Design the link between shoulder and elbow of a 2 m welding robot; 500 a year. Datum: shoulder axis, x toward the elbow axis at 820 mm, z outward from the robot's middle plane. The shoulder reducer's 160 mm output ends at z = 96, with twelve M8 threads on a 138 mm circle (215° ± 7 and ± 21, repeated every 120°) and six M10 on 100 mm (215° ± 12). The elbow reducer's 130 mm output ends at z = 72, with nine M10 on 106 mm (60° and ± 22). Stop buffers 44 × 26 mm act at radius 144 mm, 0°, z = 85; others, 36 × 24 mm, at 116 mm from the elbow, 203°, z = 62. A 42.5 mm conduit must pass through. Hose bars need M5 threads outside at x = 130 and 690, y = −21.5, 15.5 and 52.5. A feeder reaching z = 92 sweeps past x = 440 to 560. Peak shoulder torque is 2,150 N·m.

The link swings with the forearm, so it should be light, and the conduit wants a hollow beam. I cast it in A356-T6 in sand; at 500 a year a die this long would not pay. The core is held through the two open hub recesses, which windows of 84 × 60 and 80 × 52 mm join to the beam. The conduit uses the same windows.

Walls are 8 mm. At the waist the box is 138 × 85 mm, with a section modulus of about 108,000 mm³ after draft and rounded edges, so even the full shoulder peak gives only some 20 MPa. The inner face there stands at z = 118, 26 mm clear of the feeder.

Each hub has a 26 mm floor, in which the screw heads are sunk, and a 3 mm rim that centres it on the reducer. Lugs 36 and 26 mm thick carry the buffers on machined flanks; the wall behind the shoulder's lug is thickened. The hose bars' threads go right through the 8 mm outer wall.

The part in CadQuery (millimetres):

```python
"""Lower arm."""

import math
import cadquery as cq

ARM = 820  # J2 to J3
DRAFT = 1.5  # on all castings
SLOPE = math.tan(math.radians(DRAFT))
STOCK = 2.5  # left on cast faces that are machined
LEAD = 0.8  # lead-in chamfers

PITCH = {5: 0.8}
TAP_DRILL = {5: 4.2}
CLEARANCE = {5: 5.5, 8: 9, 10: 11}
COUNTERBORE = {5: 10, 8: 14, 10: 17}
BUFFER_GAP = 2
ZERO_D, ZERO_DEPTH = 4, 8  # at each axis a pair of reamed holes, which a gauge pin lines up in the shipping pose to zero the encoder
EARTH_SPOT = (14, 1)
CLIP_T = 2
CARRIER_D = (160, 130)  # the reducers' outputs at J2 and at J3
ARM_FACE_RING = (45, 3)
CARRIER_PILOT = 3  # how far a link reaches over a reducer's output
J2_STOP, J3_STOP, J3_LUG_ANGLE = (144, 44, 26, 18), (116, 36, 24, 13), 203  # radius, width along it, height, half the lug's thickness
J2_ZERO = -90
J3_ZERO = 85
HOSE_D = 15
ARM_HUB_R = (102, 82)  # at J2 and at J3
ARM_WAIST_X, ARM_WAIST, ARM_WAIST_R = 560, 69, 2400
ARM_SEAT_Z = (96, 72)
ARM_FLOOR_Z, ARM_RECESS_R = (122, 98), (80, 65)
ARM_PARTING, ARM_FACE, ARM_WALL, ARM_EDGE_R = 132, 203, 8, 12
ARM_OUTER = [(-110, 190), (90, ARM_FACE), (716, ARM_FACE), (770, 164), (910, 150)]
ARM_INNER = [(-110, 100), (160, 100), (270, 118), (590, 118), (700, 76), (910, 76)]
LUG_PAD_X, LUG_PAD_Z, ARM_EARTH = 182, 121, (22, -18)  # the wall is thickened behind the J2 lug
BAR_X = (690, 130)
HOSE_Y = (-37, 0, 37)
ARM_CLIP_Y, ARM_CLIP_Z, ARM_CLIP_SUNK = 34, (154, 187), 7  # under each hose bar a clip holds the conduit to a boss in the arm


def polar(r, degrees):
    return r * math.cos(math.radians(degrees)), r * math.sin(math.radians(degrees))


def band(circles, inset=0.0, z=0.0):
    """The outline that a string takes round circles (x, y, r), anticlockwise; a negative r is a hollow."""
    circles = [(cq.Vector(x, y, z), r - inset) for x, y, r in circles]
    normals = []
    for (a, ra), (b, rb) in zip(circles, circles[1:] + circles[:1]):
        way = b - a
        angle = math.atan2(way.y, way.x) - math.acos((ra - rb) / way.Length)
        normals.append(cq.Vector(math.cos(angle), math.sin(angle), 0))
    edges = []
    for k, (centre, r) in enumerate(circles):
        after, r_after = circles[(k + 1) % len(circles)]
        start, end = centre + normals[k - 1] * r, centre + normals[k] * r
        tangent = cq.Vector(0, 0, 1).cross(normals[k - 1])
        edges.append(cq.Edge.makeTangentArc(start, tangent, end))
        edges.append(cq.Edge.makeLine(end, after + normals[k] * r_after))
    return cq.Wire.assembleEdges(edges)


def box_corners(x0, x1, y0, y1, r):
    return [(x0 + r, y0 + r, r), (x1 - r, y0 + r, r), (x1 - r, y1 - r, r), (x0 + r, y1 - r, r)]


def drafted(circles, z, below, above, inset=0.0):
    """A cast block of that outline, widest at height z, with its draft to both sides."""
    levels = sorted({below, above} | ({0} if below < 0 < above else set()))
    return cq.Solid.makeLoft([band(circles, inset + abs(h) * SLOPE, z + h) for h in levels], True)


def turned(profile, x=0):
    """A solid of revolution about z from its corners (r, z)."""
    return cq.Workplane("XZ").polyline(profile).close().revolve(360, (0, 0, 0), (0, 1, 0)).translate((x, 0, 0))


def rod(diameter, low, high, x=0, y=0):
    return cq.Workplane(origin=(x, y, low)).circle(diameter / 2).extrude(high - low)


def tapped_hole(size, depth):
    """Plain at the major diameter; the hole runs on at the tap drill's size."""
    r, core = size / 2, TAP_DRILL[size] / 2
    drilled = -depth - 2 * PITCH[size]
    return turned([(0, 0), (r, 0), (r, -depth), (core, -depth), (core, drilled), (0, drilled - core * math.tan(math.radians(20)))])


def zero_hole():
    r = ZERO_D / 2
    return turned([(0, 0.5), (r, 0.5), (r, -ZERO_DEPTH), (0, -ZERO_DEPTH - 0.6 * r)])


def clusters(circle, angles, first):
    return [polar(circle / 2, first + 120 * k + a) for k in range(3) for a in angles]


LUGS = [(J2_STOP, cq.Location((0, 0, ARM_INNER[0][1] - BUFFER_GAP - J2_STOP[2]))),  # x through the lug, whose end is on z = 0
        (J3_STOP, cq.Location(cq.Vector(ARM, 0, ARM_INNER[-1][1] - BUFFER_GAP - J3_STOP[2]), cq.Vector(0, 0, 1), J3_LUG_ANGLE))]
ARM_HUBS = list(zip((0, ARM), ARM_SEAT_Z, ARM_FLOOR_Z, ARM_RECESS_R, CARRIER_D))


def arm_shape(wall=0):
    """The lower arm's outside, or with a wall the room in it."""
    hollow = ARM_WAIST + ARM_WAIST_R
    plan = [(0, 0, ARM_HUB_R[0]), (ARM_WAIST_X, -hollow, -ARM_WAIST_R), (ARM, 0, ARM_HUB_R[1]), (ARM_WAIST_X, hollow, -ARM_WAIST_R)]
    profile = [(x, z + wall) for x, z in ARM_INNER] + [(x, z - wall) for x, z in ARM_OUTER[::-1]]
    return (
        cq.Workplane("XZ", origin=(0, 150, 0))
        .polyline(profile)
        .close()
        .extrude(300)
        .edges("|Y")
        .filter(lambda e: 0 < e.Center().x < ARM)
        .fillet(40)
        .intersect(cq.Workplane(obj=drafted(plan, ARM_PARTING, -80, 90, wall)))
        .edges()
        .filter(
            lambda e: abs(e.positionAt(0).x - e.positionAt(0.5).x) > 0.5
            and all(abs(e.positionAt(t).z - ARM_PARTING) > 1 for t in (0, 1))
        )
        .fillet(ARM_EDGE_R - wall)
    )


def arm_body():
    body = arm_shape()
    for x, z, _, _, carrier in ARM_HUBS:
        r, face = carrier / 2 + 4, z - CARRIER_PILOT
        body = body.union(turned([(0, face), (r, face), (r + 1.2, face + 12), (0, face + 12)], x))
        body = body.cut(turned([(0, z - 10), (18.2, z - 10), (16, z + 12), (0, z + 12)], x))  # grease room
    for (radius, width, height, half), at in LUGS:
        outline = box_corners(radius - width / 2, radius + width / 2, -half - STOCK, half + STOCK, 2)
        lug = drafted(outline, height + 8, -height - 8, 0, -height * SLOPE)
        body = body.union(cq.Workplane(obj=lug.moved(at)))
    return body


def arm_room():
    """The hollow of the beam, the two recesses and the conduit's ways between them."""
    room = (
        arm_shape(ARM_WALL)
        .intersect(cq.Workplane(origin=(100, 0, 0)).box(608, 300, 300, centered=(False, True, False)))
        .cut(cq.Workplane().box(LUG_PAD_X, 300, LUG_PAD_Z, centered=(False, True, False)))
    )
    for x, z, toward in zip(BAR_X, ARM_CLIP_Z, (1, -1)):  # bosses of the conduit's clips, which run into the end walls
        x0, x1 = sorted((x - 10 * toward, x + 36 * toward))
        outline = box_corners(x0, x1, ARM_CLIP_Y - 10, ARM_CLIP_Y + 10, 5)
        room = room.cut(cq.Workplane(obj=drafted(outline, ARM_FACE, z - ARM_FACE, 0)))
    for x, _, floor, r, _ in ARM_HUBS:
        room = room.union(turned([(0, floor), (r - 2, floor), (r, floor + 2), (r + 2.5, 225), (0, 225)], x))
    room = room.union(cq.Workplane("YZ", origin=(40, 0, 160)).rect(84, 60).extrude(70).edges("|X").fillet(14))
    room = room.union(cq.Workplane("YZ", origin=(698, 0, 128)).rect(80, 52).extrude(85).edges("|X").fillet(14))
    return room


arm = arm_body().cut(arm_room())

for x, z, floor, _, carrier in ARM_HUBS:
    r, mouth = carrier / 2, z - CARRIER_PILOT
    arm = arm.cut(turned([(0, z), (r, z), (r, mouth + LEAD), (r + LEAD, mouth), (0, mouth)], x))
    arm = arm.cut(rod(10, z, floor, x))  # pilot and grease port
    # the recess squeezes an O-ring by a fifth
    bore, cord = ARM_FACE_RING
    arm = arm.cut(rod(bore + 2 * cord + 0.2, z, z + 0.8 * cord, x))

# screws to the reducers' outputs: size, counterbore's depth, places
for x, seat_z, floor, size, sunk, points in (
    (0, ARM_SEAT_Z[0], ARM_FLOOR_Z[0], 8, 9, clusters(138, (-21, -7, 7, 21), 215)),
    (0, ARM_SEAT_Z[0], ARM_FLOOR_Z[0], 10, 11, clusters(100, (-12, 12), 215)),
    (ARM, ARM_SEAT_Z[1], ARM_FLOOR_Z[1], 10, 11, clusters(106, (-22, 0, 22), 60)),
):
    arm = (
        arm.copyWorkplane(cq.Workplane(origin=(x, 0, floor)))
        .pushPoints(points)
        .cboreHole(CLEARANCE[size], COUNTERBORE[size], sunk, depth=floor - seat_z)
    )

# screws of the conduit's clips
for x, z in zip(BAR_X, ARM_CLIP_Z):
    arm = (
        arm.copyWorkplane(cq.Workplane(origin=(0, 0, ARM_FACE)))
        .pushPoints([(x, ARM_CLIP_Y)])
        .cboreHole(CLEARANCE[5], COUNTERBORE[5], ARM_CLIP_SUNK, depth=ARM_FACE - z + CLIP_T)
    )

# seats of the buffers, each with its tapped hole
for (radius, width, height, half), at in LUGS:
    for s in (1, -1):
        buffer_seat = cq.Workplane(origin=(radius, s * (half + 3), (height - 0.5) / 2)).box(60, 6, height + 1.5)
        arm = arm.cut(cq.Workplane(obj=buffer_seat.val().moved(at)))
        flank = cq.Location(cq.Plane(origin=(radius, s * half, height / 2), xDir=(1, 0, 0), normal=(0, s, 0)))
        arm = arm.cut(cq.Workplane(obj=tapped_hole(5, 8.6).val().moved(at * flank)))

# earth
earth_z = ARM_FLOOR_Z[0] - EARTH_SPOT[1]
arm = arm.cut(rod(EARTH_SPOT[0], earth_z, earth_z + 3.6, *ARM_EARTH))
arm = arm.cut(tapped_hole(5, 10).translate((*ARM_EARTH, earth_z)))

# zero holes in the hubs' walls
for x, r, angle in zip((0, ARM), ARM_HUB_R, (J2_ZERO, J3_ZERO)):
    px, py = polar(r, angle)
    wall_frame = cq.Location(cq.Plane(origin=(x + px, py, ARM_PARTING), xDir=(0, 0, 1), normal=(*polar(1, angle), 0)))
    arm = arm.cut(cq.Workplane(obj=zero_hole().val().moved(wall_frame)))

# screws of the hose bars, tapped right through the wall
for x in BAR_X:
    for y in HOSE_Y:
        arm = arm.cut(tapped_hole(5, ARM_WALL + 2.5 * PITCH[5]).translate((x, y + HOSE_D / 2 + 8, ARM_FACE)))

result = arm
```
